Each side of an aircraft's body has a fore-and-aft web that joins two 6 mm cross spars, centred at y 349 and 569 aft of the nose, and carries the inner edge of a battery tray; it stands upright between the inner skins, roughly 115 mm apart, and two per aircraft make 240 a year. The spars have slots for tabs 16 mm high, at z -12 and 54 in the front one and at z -12 and 30 in the rear one, and the front spar's top and bottom flanges stand out 3 mm behind it. The tray is 2 mm sheet, sloping 4 degrees down towards the tail, with 16 mm tabs centred at (y 373, z -16), (429, -20) and (483, -24); a 3.1 kg pack, centred at y 457, at 11 g puts 167 N on this side, and a 5.5 mm battery lead crosses at y 437, z 55.

The web is flat and full of slots, so it is laser-cut from plywood and varnished. I take 6 mm, as thick as the spars, because it carries the battery.

Four tabs, 16 mm high, pass through the spars' full thickness and place the web before bonding. Small notches at the front corners clear the flanges.

The tray's tabs sit in three slots of 16.2 x 2.2 mm, tilted by 4 degrees. The pack's middle lies 29 mm behind that of the three tabs, so the rear tab takes about 100 N of the 167 N. Between the rounds at its ends a slot keeps 9.5 mm of straight edge, so this tab bears on 9.5 x 6 mm of wood, at 1.8 MPa, which birch plywood carries many times over. A 5 mm round at each end of a slot avoids a sharp corner where the wood could split.

Three large holes of 36, 44 and 60 mm save weight in the middle of the web and leave its edges whole, where it is bonded to the skins. A 16 mm hole lets the battery lead cross.

The part in FreeCAD (millimetres):

```python
"""Mid keel, drawn flat: x is the aircraft's y, aft from the nose; y is its z, up from the thrust line; z runs through the thickness."""

import math

import FreeCAD as App
import Part
from FreeCAD import Vector

UPPER = 1
LOWER = -1
DEPTH_AT = (0.06, 0.25, 0.55, 0.85)  # shares of the chord at which a row gives its depths
ROWS = [  # inside of the skins: x; y and z of the leading and trailing edge; four depths below the chord; four heights above it
    (0, -32, 843, 0, -20, 36, 48, 47, 24, 39, 78, 92, 37),
    (30, -1, 840, 0, -20, 35, 47, 46, 24, 41, 77, 91, 37),
    (70, 42, 828, 1, -21, 31, 45, 42, 22, 40, 72, 88, 35),
    (130, 97, 801, 4, -21, 25, 38, 36, 19, 35, 65, 80, 31),
    (210, 150, 757, 7, -20, 19, 28, 28, 14, 29, 55, 66, 23),
    (300, 201, 736, 7, -18, 16, 21, 24, 10, 24, 45, 49, 14),
    (400, 256, 738, 6, -17, 14, 21, 22, 9, 21, 37, 33, 9),
    (500, 311, 749, 5, -16, 13, 21, 20, 9, 19, 33, 27, 7),
    (620, 376, 779, 4, -16, 12, 20, 19, 9, 17, 30, 24, 6),
    (1800, 1048, 1193, 4, 0, 3, 5, 4, 2, 5, 9, 7, 2),
]
CORE = 4
INNER_SKIN = 0.25
BOND = 0.1  # bond line
LINING = CORE + INNER_SKIN + 2 * BOND  # from the mould line to the inside of the sandwich
HEAVY_WEB, LAMINATE = 6, 2
SPAR_CAP_W = 12
SPAR_CAP_T = 2
TAB = 16
TAB_PLAY = 0.2
SPAR_Y = 349
REAR_SPAR_Y = 569
MID_KEEL_X = 101
PACK_AT = (181, 457, -20.9)
PACK_TILT = 4
TRAY_TAB = 16
TRAY_RELIEF = 5
TRAY_TAB_YS = (-84, -28, 26)


def row_slopes():
    """Slopes of a fair curve through the rows: level on the centre line, straight from the last row but one."""
    steps = [b[0] - a[0] for a, b in zip(ROWS, ROWS[1:])]
    rates = [[(v - u) / h for u, v in zip(a, b)] for a, b, h in zip(ROWS, ROWS[1:], steps)]
    slopes = [[1] + [0] * 12, *rates[1:], rates[-1]]
    for _ in range(30):
        for k in range(1, len(ROWS) - 2):
            a, b = steps[k - 1], steps[k]
            slopes[k] = [(3 * (b * p + a * q) - b * s - a * t) / (2 * (a + b)) for p, q, s, t in zip(rates[k - 1], rates[k], slopes[k - 1], slopes[k + 1])]
    return slopes


ROW_SLOPES = row_slopes()


def row(x):
    """The row at any x, without its x."""
    k = min(sum(r[0] <= abs(x) for r in ROWS), len(ROWS) - 1)
    h = ROWS[k][0] - ROWS[k - 1][0]
    t = (abs(x) - ROWS[k - 1][0]) / h
    ends = zip(ROWS[k - 1], ROWS[k], ROW_SLOPES[k - 1], ROW_SLOPES[k])
    return [(1 + 2 * t) * (1 - t) ** 2 * a + t * (1 - t) ** 2 * h * p + t * t * (3 - 2 * t) * b + t * t * (t - 1) * h * q for a, b, p, q in ends][1:]


def profile(x, s, side):
    """y and z on the section at x; s is the root of the share of the chord."""
    lead, trail, z0, z1, *depths = row(x)
    u = s * s
    depth = sum(d * s * (1 - u) / (math.sqrt(a) * (1 - a)) * math.prod((u - b) / (a - b) for b in DEPTH_AT if b != a) for a, d in zip(DEPTH_AT, depths[4:] if side == UPPER else depths[:4]))
    return lead + (trail - lead) * u, z0 + (z1 - z0) * u + side * depth


def normal(x, s, side):
    (ya, za), (yb, zb), (yc, zc), (yd, zd) = profile(x - 0.05, s, side), profile(x + 0.05, s, side), profile(x, s - 1e-4, side), profile(x, s + 1e-4, side)
    n = ((yb - ya) * (zd - zc) - (zb - za) * (yd - yc), -0.1 * (zd - zc), 0.1 * (yd - yc))
    return [side * v / math.hypot(*n) for v in n]


def s_at(x, y):
    lead, trail = row(x)[:2]
    return math.sqrt(min(max((y - lead) / (trail - lead), 1e-6), 1))


def height(x, y, side, out=0.0):
    s = s_at(x, y)
    return profile(x, s, side)[1] + (out / normal(x, s, side)[2] if out else 0)


def spaced(a, b, count):
    return [a + (b - a) * k / count for k in range(count + 1)]


def fair(points):
    curve = Part.BSplineCurve()
    curve.interpolate(Points=points, Parameters=spaced(0, 1, len(points) - 1))
    return curve.toShape()


LINED, CAPPED = LINING + BOND, LINING + SPAR_CAP_T + 2 * BOND  # bonded to the inner skins, or to caps on these


def web_edge(faces, depth, side):
    """The height of a web's edge, which clears the skin on both of its faces."""
    return side * min(side * height(x, y, side, -depth) for x, y in faces)


def keel_point(y, side):
    faces = [(MID_KEEL_X + k * HEAVY_WEB / 2, y) for k in (-1, 1)]
    return Vector(y, web_edge(faces, LINED, side), 0)


def block(y, z, length, high):
    """A block through the thickness, centred on y and z."""
    return Part.makeBox(length, high, HEAVY_WEB, Vector(y - length / 2, z - high / 2, 0))


def cap_notches():
    """Where the keel passes the main spar's two caps."""
    faces = [(MID_KEEL_X, SPAR_Y + k * SPAR_CAP_W / 2) for k in (-1, 1)]
    return [block(SPAR_Y, web_edge(faces, CAPPED, side) + side * (5 - 0.6), SPAR_CAP_W + 1, 10) for side in (UPPER, LOWER)]


TAB_Z = -12
TAB_Z_HIGH = 30
TAB_Z_TOP = 54


def tab(y, z):
    return block(y, z, HEAVY_WEB + 0.02, TAB)


def on_tray(y):
    tilt = App.Rotation(Vector(1, 0, 0), -PACK_TILT)
    spot = Vector(*PACK_AT) + tilt.multVec(Vector(0, y, -LAMINATE / 2))
    return spot.y, spot.z


def tray_mortice(y):
    """A mortice for a tab of the tray, with a round relief at each end."""
    h = (LAMINATE + TAB_PLAY) / 2
    r = TRAY_RELIEF / 2
    centre = TRAY_TAB / 2 - 1
    x = centre - math.sqrt(r * r - h * h)  # where the straight sides meet the reliefs
    a, b, c, d = Vector(x, h, 0), Vector(x, -h, 0), Vector(-x, -h, 0), Vector(-x, h, 0)
    wire = Part.Wire([
        Part.Arc(a, Vector(centre + r, 0, 0), b).toShape(),
        Part.LineSegment(b, c).toShape(),
        Part.Arc(c, Vector(-centre - r, 0, 0), d).toShape(),
        Part.LineSegment(d, a).toShape(),
    ])
    mortice = Part.Face(wire).extrude(Vector(0, 0, HEAVY_WEB))
    mortice.Placement = App.Placement(Vector(*on_tray(y), 0), App.Rotation(Vector(0, 0, 1), -PACK_TILT))
    return mortice


holes = [(388, 36, 20), (450, 44, 14), (437, 16, 55), (520, 60, 16)]
windows = [tray_mortice(y) for y in TRAY_TAB_YS] + cap_notches()
tabs = [tab(y, z) for y, z in ((SPAR_Y, TAB_Z), (SPAR_Y, TAB_Z_TOP), (REAR_SPAR_Y, TAB_Z), (REAR_SPAR_Y, TAB_Z_HIGH))]

u0, u1 = SPAR_Y + HEAVY_WEB / 2, REAR_SPAR_Y - HEAVY_WEB / 2
us = spaced(u0, u1, round((u1 - u0) / 14))
lower = [keel_point(u, LOWER) for u in us]
upper = [keel_point(u, UPPER) for u in us[::-1]]
outline = Part.Wire([
    fair(lower),
    Part.LineSegment(lower[-1], upper[0]).toShape(),
    fair(upper),
    Part.LineSegment(upper[-1], lower[0]).toShape(),
])
plate = Part.Face(outline).extrude(Vector(0, 0, HEAVY_WEB))
plate = plate.fuse(tabs).removeSplitter()
plate = plate.cut(windows + [Part.makeCylinder(d / 2, HEAVY_WEB, Vector(u, z, 0)) for u, d, z in holes])

result = plate.removeSplitter()
Part.show(result)
```
